The rear of a quadcopter's body needs a cover that also holds the battery socket. Measure y backward from the aircraft's centre and z from the lower deck. The upper deck's underside is at z = 35, its top at 38.5, and it ends at y = 119. The lower deck runs on to y = 153. Two 6 mm standoffs stand at (±16, 114), and side panels end at y = 76 with outer faces at x = ±24.3. An XT90 panel socket faces up at (0, 133), flush with the upper deck, with M3 screws 30 mm apart and a flange 2.4 mm below its mouth. Its two 6.3 mm leads run forward 11 mm apart at z = 18.5, and their solder must not carry their weight. The plug is pushed and pulled by hand. Aerials rise outside x = ±27 from y = 176. 300 a year.

The plug's push and pull decide the roof. It is 2.4 mm thick, as the socket's flange asks, with a keyed opening and two countersunk M3 holes. The side walls are thinner, at about 1.4 mm.

The shell slopes from y = 181 at the lower deck to y = 150 at the top, and its rear corners are rounded away from the aerials. A step lets the upper deck pass over the front part, where the roof runs on beneath it, only 1.1 mm thick. Two sleeves with 6.4 mm bores slip over the standoffs and locate the cover without screws of its own.

A 2.4 mm thick comb spans the inside at y = 84 to 86.4. The leads snap up into its 6.4 mm holes through 5.5 mm mouths, so the comb takes their weight; thin cables pass below. I print it in PA12 powder, since the comb and the sleeves lie across each other and 300 a year would not repay a mould.

The model, in build123d:

```python
"""Tail housing. Open to the front and to the bottom plate, the lower deck; its roof runs on under the top plate, the upper deck.
Here z is measured from the ground, so the lower deck's upper face, the brief's z = 0, lies at DECK = 41.5."""

import math
from build123d import *

RUBBER_FOOT_H = 10  # height
PLATE_T = 3.5
HOLDER_T, BELLY_H = 3, 25
BELLY_Z = RUBBER_FOOT_H + HOLDER_T
KEEL = BELLY_Z + BELLY_H  # the underside of the bottom plate
BAY_H = 35  # between the bottom and top plates
DECK = KEEL + PLATE_T
CEILING = DECK + BAY_H
TOP = CEILING + PLATE_T
M3_CLEAR = 3.4
M3_SINK = 6.8
SPACER_D = 6
TAIL_POST = (16, 114)
TAIL_Y = 119
EAR_Y = 76
WALL, SIDE_X, PLAY = 1.2, 24.3, 0.2
BOSS_D = 5.2
TAIL = [(DECK, [(SIDE_X, EAR_Y + PLAY), (25.5, 112, 40), (31.5, 168, 5), (26, 176, 5), (0, 181, 30)]),
        (TOP, [(SIDE_X, EAR_Y + PLAY), (20.8, 112, 40), (21.5, 138, 3), (13, 144.5, 5), (0, 150, 6)])]
SOCKET_Y, SOCKET_SCREWS, SOCKET_PINS, SOCKET_SKIN = 133, 30, 11, 2.4
POWER_LEAD_D, POWER_LEAD_Z, COMB_Y = 6.3, DECK + 18.5, (84, 86.4)  # 8 AWG battery leads, and the comb that they snap into


def both(points):
    """The points and their mirror images across the middle of the aircraft."""
    return [(side * p[0], *p[1:]) for p in points for side in (1, -1)]


def whole(half):
    """A half outline, closed by its mirror image."""
    return list(half) + [(-p[0], *p[1:]) for p in reversed(half) if p[0]]


def outline(corners):
    """A flat face through corners (x, y), or (x, y, radius) where one is rounded."""
    spots, runs = [Vector(c[0], c[1]) for c in corners], []
    for k, c in enumerate(corners):
        here, back, ahead = spots[k], (spots[k - 1] - spots[k]).normalized(), (spots[(k + 1) % len(spots)] - spots[k]).normalized()
        half = math.radians(back.get_angle(ahead)) / 2
        if len(c) > 2 and c[2]:
            run = c[2] / math.tan(half)
            runs.append((here + back * run, here + (back + ahead).normalized() * (c[2] / math.sin(half) - c[2]), here + ahead * run))
        else:
            runs.append((here,))
    edges = []
    for run, following in zip(runs, runs[1:] + runs[:1]):
        if len(run) > 1:
            edges.append(Edge.make_three_point_arc(*run))
        edges.append(Edge.make_line(run[-1], following[0]))
    face = Face(Wire(edges))
    return face if face.normal_at().Z > 0 else -face


def level(z):
    return Plane.XY.offset(z)


def station(y):
    """The plane at y whose own axes are x and z; it faces the nose."""
    return Plane.XZ.offset(-y)


def prism(corners, z0, z1):
    return Solid.extrude(level(z0) * outline(corners), (0, 0, z1 - z0))


def block(x0, x1, y0, y1, z0, z1):
    return Solid.make_box(abs(x1 - x0), abs(y1 - y0), abs(z1 - z0), Plane((min(x0, x1), min(y0, y1), min(z0, z1))))


def rod(d, start, way, length):
    return Solid.make_cylinder(d / 2, length, Plane(start, z_dir=way))


def turned(profile):
    """The solid of a half section (radius, z) about z."""
    return Solid.revolve(Plane.XZ * outline(profile), 360, Axis.Z)


def sunk(at, way, d, sink, depth, recess=1):
    """A countersunk hole that enters at a point and runs along way; it may lie in a recess."""
    cone = (sink - d) / 2
    return Plane(at, z_dir=way) * turned([(0, -recess), (sink / 2, -recess), (sink / 2, 0), (d / 2, cone), (d / 2, depth), (0, depth)])


def shell_through(sections):
    """A solid through outlines (z, corners), with straight flanks between them."""
    return Solid.make_loft([(level(z) * outline(corners)).outer_wire() for z, corners in sections], ruled=True)


def inset(corners, d):
    """The corners of an anticlockwise outline, moved inward by d."""
    out = []
    for k, c in enumerate(corners):
        here = Vector(c[0], c[1])
        a, b = (here - Vector(*corners[k - 1][:2])).normalized(), (Vector(*corners[(k + 1) % len(corners)][:2]) - here).normalized()
        spot = here + (Vector(-a.Y, a.X) + Vector(-b.Y, b.X)) * (d / (1 + a.dot(b)))
        radius = c[2] and max(c[2] - math.copysign(d, a.cross(b).Z), 0.6) if len(c) > 2 else 0
        out.append((spot.X, spot.Y, radius))
    return out


def bosses(places, z0, z1, d=BOSS_D):
    return [rod(d, (x, y, z0), (0, 0, 1), z1 - z0) for x, y in places]


def sleeves(post, z0, z1, wall_x):
    """Sleeves round a pair of standoffs, each tied to the wall, and their bores."""
    x, y = post
    solid = bosses(both([post]), z0, z1, SPACER_D + 2 * PLAY + 2) + [block(side * x, side * wall_x, y - 1, y + 1, z0, z1) for side in (1, -1)]
    return solid, bosses(both([post]), DECK, CEILING, SPACER_D + 2 * PLAY)


def socket_plan(grow=0):
    """The XT90's keyed outline: one end square, one bevelled."""
    w, h = 10.5 + grow, 5.2 + grow
    return [(w, -h, 0.5), (w, h, 0.5), (3 - w, h, 1), (-w, h - 3, 1), (-w, 3 - h, 1), (3 - w, -h, 1)]


outer = [(z, whole(half)) for z, half in TAIL]
between = lambda z: [(a[0] + (b[0] - a[0]) * (z - DECK) / (TOP - DECK), a[1] + (b[1] - a[1]) * (z - DECK) / (TOP - DECK), *b[2:]) for a, b in zip(outer[0][1], outer[1][1])]
room = shell_through([(z, [(x, y if y > 100 else EAR_Y - 1, r) for x, y, r in inset(between(z), WALL + 0.2)]) for z in (DECK - 1, TOP - SOCKET_SKIN)])
solid, bores = sleeves(TAIL_POST, CEILING - 14, CEILING - PLAY, 20.6)
with BuildPart() as tail:
    add(shell_through(outer))
    add(room.cut(block(-40, 40, 0, TAIL_Y + PLAY + WALL, CEILING - PLAY - 1.1, TOP), block(-40, 40, 151, 200, DECK - 2, DECK + WALL)), mode=Mode.SUBTRACT)
    add(block(-40, 40, 0, TAIL_Y + PLAY, CEILING - PLAY, TOP + 1), mode=Mode.SUBTRACT)
    add(solid)
    add(bores, mode=Mode.SUBTRACT)
    with BuildSketch(station(COMB_Y[1])):  # the comb takes the battery leads' weight off their solder; the thin cables pass under it
        add(outline(whole([(SIDE_X - WALL, POWER_LEAD_Z - POWER_LEAD_D / 2 - 1), (SIDE_X - WALL, POWER_LEAD_Z + POWER_LEAD_D / 2 + 2.5)])))
        with Locations(*both([(SOCKET_PINS / 2, POWER_LEAD_Z)])):
            Circle(POWER_LEAD_D / 2 + 0.05, mode=Mode.SUBTRACT)
            Rectangle(POWER_LEAD_D - 0.8, POWER_LEAD_D, align=(Align.CENTER, Align.MAX), mode=Mode.SUBTRACT)
    extrude(amount=COMB_Y[1] - COMB_Y[0])
    add(prism([(x, y + SOCKET_Y, r) for x, y, r in socket_plan(PLAY)], CEILING, TOP + 1), mode=Mode.SUBTRACT)
    add([sunk((x, y, TOP), (0, 0, -1), M3_CLEAR, M3_SINK, 3) for x, y in both([(SOCKET_SCREWS / 2, SOCKET_Y)])], mode=Mode.SUBTRACT)

result = tail.part
```
